This bracket holds a gearmotor that drives round a fixed ring gear, and it must also let us read the drive's torque with a 7 x 5 mm foil strain bridge. The reading should follow the driving force and ignore the force that parts the gears.

Datum: the motor's axis, in its mounting face.
- Motor: 30 mm body, 16 mm pilot, four M3 threads on a 23 mm circle
- Teeth: mesh 12.75 toward the limb, 13.5 ahead of the face; up to 222 N sideways and 81 N parting. The ring's teeth begin 10 ahead.
- Pinion: its 14 mm hub begins 3 ahead of the face, its teeth 9 ahead
- Hub: its end face lies 8 behind the motor's face. It offers two M3 threads 24.75 toward the limb, 12 to each side, and two 3 mm dowels, 3.5 proud, at 24.25 and 5 to each side. Its rim passes 16.2 from the motor's axis.
- A gear hood screws on ahead with two M3, 14.25 away from the limb and 13.5 to each side

Each machine has two; four a year.

To separate the two forces I hang the motor's seat on a pair of parallel blades. They point away from the limb, along the parting force, which pulls them. The driving force acts across and sways them. Both forces act 20 ahead of the blades' mid-height, so they also bend the blades edgewise.

Each blade is 2.5 thick, 11 high and 22.5 long, joined to the foot near the hub and to the seat at its far end. At 222 N each takes 111 N and bends in an S: 111 x 22.5 / 2 = 1,250 N mm on 11.5 mm³, about 110 MPa. Edgewise a blade has 50.4 mm³. The driving force loads the two blades, 35.5 apart, with 222 x 20 / 35.5 = 125 N up and down: 125 x 22.5 / 2 = 1,410 N mm, 28 MPa. The parting force adds 81 x 20 / 2 = 810 N mm, 16 MPa. That makes about 155 MPa at a blade's corner. 7075-T6 yields near 500, so it springs back and leaves a clear signal. The bridge goes near a blade's root, where the sway's bending is high, and is centred half way up the blade's outer side, where the edgewise bending cancels. Of the parting force it then feels only the pull, 81 N on 55 mm² or 1.5 MPa.

The foot is 4 mm thick and seats on the hub's dowels, which set the gear centre. The seat is 5.5 mm thick, with its screws sunk, and ends 4.5 short of the ring's teeth. I mill it from a block; blades and motor pocket are cut from below, with 3.2 mm corner radii.

The part in build123d (millimetres):

```python
"""Roll bracket. Sinks the motor beside the hub. Its seat hangs from the far ends of two blades, which the driving force sways and the parting force pulls.
Origin: on the ring's pitch circle, at the front end of its teeth; x points away from the limb, z ahead. The motor's axis is at x = 12.75, its face at z = -17."""

import math
from typing import NamedTuple
from build123d import *

Z = Vector(0, 0, 1)


def facing(at, way, along=None):
    """A place whose z points that way."""
    return Location(Plane(origin=at, z_dir=way, x_dir=along))


def polar(radius, angle):
    return radius * math.cos(math.radians(angle)), radius * math.sin(math.radians(angle))


def circle_of(diameter, count, z=0, first=45):
    return [Pos(*polar(diameter / 2, first + 360 * k / count), z) for k in range(count)]


class Screws(NamedTuple):
    """A set of like screws; each spot is the seat of a head, its z out of the work."""
    head: str
    m: float
    length: float
    spots: list

    def at(self, place):
        return self._replace(spots=[place * spot for spot in self.spots])


class Dowels(NamedTuple):
    """A set of like dowels; each spot lies in the joint's face, its z out of the piece that they are pressed into."""
    d: float
    length: float
    proud: float
    spots: list

    @property
    def tight(self):
        return self.d - TIGHT

    @property
    def slip(self):
        return self.d + LOOSE

    def at(self, place):
        return self._replace(spots=[place * spot for spot in self.spots])


class Motor(NamedTuple):
    """A gearmotor; (diameter, length) of its sections, from the gearhead to the encoder."""
    name: str
    sections: tuple
    head: float  # side of the right-angle head, 0 if straight
    pilot: tuple
    thread: float
    circle: float
    shaft: float
    seat: float  # from the face to the shaft's shoulder
    reach: float  # and to its end
    plug: float  # bearing of the plug about the encoder
    release: tuple = ()  # bearing and length of the lever that frees its brake


class Gear(NamedTuple):
    module: float
    teeth: int
    face: float
    bore: float = 0
    hub: float = 0  # behind the teeth; it lengthens the key
    nose: float = 0  # ahead of them

    @property
    def pitch(self):
        return self.module * self.teeth / 2

    @property
    def tip(self):
        return self.pitch + self.module


CAP = "Cap screw"
PITCH = {2: 0.4, 2.5: 0.45, 3: 0.5, 4: 0.7, 5: 0.8, 6: 1}
CLEARANCE = {2: 2.4, 2.5: 2.9, 3: 3.4, 4: 4.5, 5: 5.5, 6: 6.6}
COUNTERBORE = {2: 4.3, 2.5: 5, 3: 6, 4: 7.5, 5: 9, 6: 11}
LEAD_IN = 0.4
TIGHT, LOOSE = 0.02, 0.03  # a dowel's hole is reamed this much under, and the one that slips over it this much over
ARM_MOTOR = Motor("Upper arm motor", ((30, 40), (29.5, 52), (24, 10)), 0, (16, 2), 3, 23, 8, 3, 17.5, 90)
ARM_PINION = Gear(1.5, 17, 9, 8, 6)
HEAD_SUNK = 0.2


def motor_screws(motor, length, plate):
    """Sunk flush in the gear side of a plate of that thickness."""
    return Screws(CAP, motor.thread, length, circle_of(motor.circle, 4, plate - motor.thread - HEAD_SUNK))


HUB_END = -25
FOOT_T, FOOT_IN, FOOT_HALF = 4, -16, 17  # x from the ring's pitch circle
FOOT_SCREWS = Screws(CAP, 3, 10, [facing((-12, y, HUB_END - FOOT_T), -Z) for y in (-12, 12)])
FOOT_DOWELS = Dowels(3, 8, 3.5, [facing((-11.5, y, HUB_END), -Z) for y in (-5, 5)])  # they set the meshes' centres
ROLL_FACE, ROLL_PLATE, ROLL_HALF = -17, 5.5, 19
ROLL_MOTOR = Pos(ARM_PINION.pitch, 0, ROLL_FACE)
BLADE_T, BLADE_ROOT, BLADE_END, BLADE_TOP, BLADE_POST, TONGUE, BLADE_R = 2.5, 0.5, 23, -18, -3, 12.5, 3.2  # the roll motor's seat sways on two blades
ROLL_MOTOR_SCREWS = motor_screws(ARM_MOTOR, 8, ROLL_PLATE)
HOOD_TOP = 7.5
HOOD_SCREWS = Screws(CAP, 3, 25, [Pos(27, y, HOOD_TOP - 3 - HEAD_SUNK) for y in (-13.5, 13.5)])
DOWN = (Align.CENTER, Align.CENTER, Align.MAX)


def outline(plane, corners):
    """A sketch through corners (u, v), or (u, v, radius) where rounded."""
    arcs = []
    for before, corner, after in zip(corners[-1:] + corners[:-1], corners, corners[1:] + corners[:1]):
        p, radius = Vector(corner[:2]), sum(corner[2:])
        a, b = (Vector(before[:2]) - p).normalized(), (Vector(after[:2]) - p).normalized()
        half = math.radians(a.get_angle(b)) / 2
        reach = radius / math.tan(half)
        arcs.append((p + a * reach, p + (a + b).normalized() * (radius / math.sin(half) - radius), p + b * reach))
    with BuildSketch(plane) as sketch:
        with BuildLine():
            for (start, middle, end), following in zip(arcs, arcs[1:] + arcs[:1]):
                if start != end:
                    ThreePointArc(start, middle, end)
                if end != following[0]:
                    Line(end, following[0])
        make_face()
    return sketch.sketch


def about_x(half):
    return [(x, -y, *radius) for x, y, *radius in half] + half[::-1]


def holes(spots, d, depth):
    with Locations(*spots):
        Cylinder(d / 2, depth, align=DOWN, mode=Mode.SUBTRACT)


def seat(spot, d, depth):
    """A fitted bore with its lead-in."""
    with Locations(spot):
        Cylinder(d / 2, depth, align=DOWN, mode=Mode.SUBTRACT)
        Cone(d / 2 - LEAD_IN, d / 2 + LEAD_IN, 2 * LEAD_IN, align=DOWN, mode=Mode.SUBTRACT)


def clear(screws, sunk=0):
    """Clearance holes; sunk: a counterbore's depth, or True for one that hides the head."""
    sunk = screws.m + HEAD_SUNK if sunk is True else sunk
    holes(screws.spots, CLEARANCE[screws.m], screws.length)
    if sunk:
        holes([spot * Pos(0, 0, sunk) for spot in screws.spots], COUNTERBORE[screws.m], sunk)


def slipped(dowels, depth=None):
    holes([spot * Rot(180, 0, 0) for spot in dowels.spots], dowels.slip, depth or dowels.proud + 1)


def tap(screws, beyond=None):
    """Threads that run four pitches, or this far, beyond the screws' tips."""
    holes([spot * Pos(0, 0, 1) for spot in screws.spots], screws.m, 1 + screws.length + (beyond or 4 * PITCH[screws.m]))


def motor_seat(place, motor, screws, through):
    """Pilot bore, shaft hole and sunk screws for a motor on the face at place."""
    face = place * Rot(180, 0, 0)
    seat(face, motor.pilot[0], motor.pilot[1] + 0.5)
    holes([face], motor.shaft + 7, through)
    clear(screws.at(place), sunk=True)


low, out, inside, r = HUB_END - FOOT_T, ARM_PINION.pitch + ROLL_HALF, ROLL_HALF - BLADE_T, BLADE_R
far = [(out, ROLL_HALF, 8)]
foot = [(FOOT_IN, FOOT_HALF, 3), (BLADE_POST, ROLL_HALF), *far]
blades = [(BLADE_POST, ROLL_HALF), *far]
motor = [(BLADE_ROOT, TONGUE, 2), (BLADE_END, TONGUE, r), (BLADE_END, ROLL_HALF), *far]
room = [(BLADE_POST - 1.5, 10, r), (BLADE_ROOT, 10, 1), (BLADE_ROOT, inside, r), (BLADE_END, inside, r)]
with BuildPart() as bracket:
    for half, start, end in ((foot, low, HUB_END), (blades, HUB_END, BLADE_TOP), (motor, BLADE_TOP, ROLL_FACE + ROLL_PLATE)):
        extrude(outline(Plane.XY.offset(start), about_x(half)), amount=end - start)
    extrude(outline(Plane.XY.offset(low), about_x(room)), amount=ROLL_FACE - low, mode=Mode.SUBTRACT)
    holes([ROLL_MOTOR], ARM_MOTOR.sections[0][0] + 1, ROLL_FACE - low)
    motor_seat(ROLL_MOTOR, ARM_MOTOR, ROLL_MOTOR_SCREWS, ROLL_PLATE)
    clear(FOOT_SCREWS)
    slipped(FOOT_DOWELS)
    tap(HOOD_SCREWS)

result = bracket.part
```
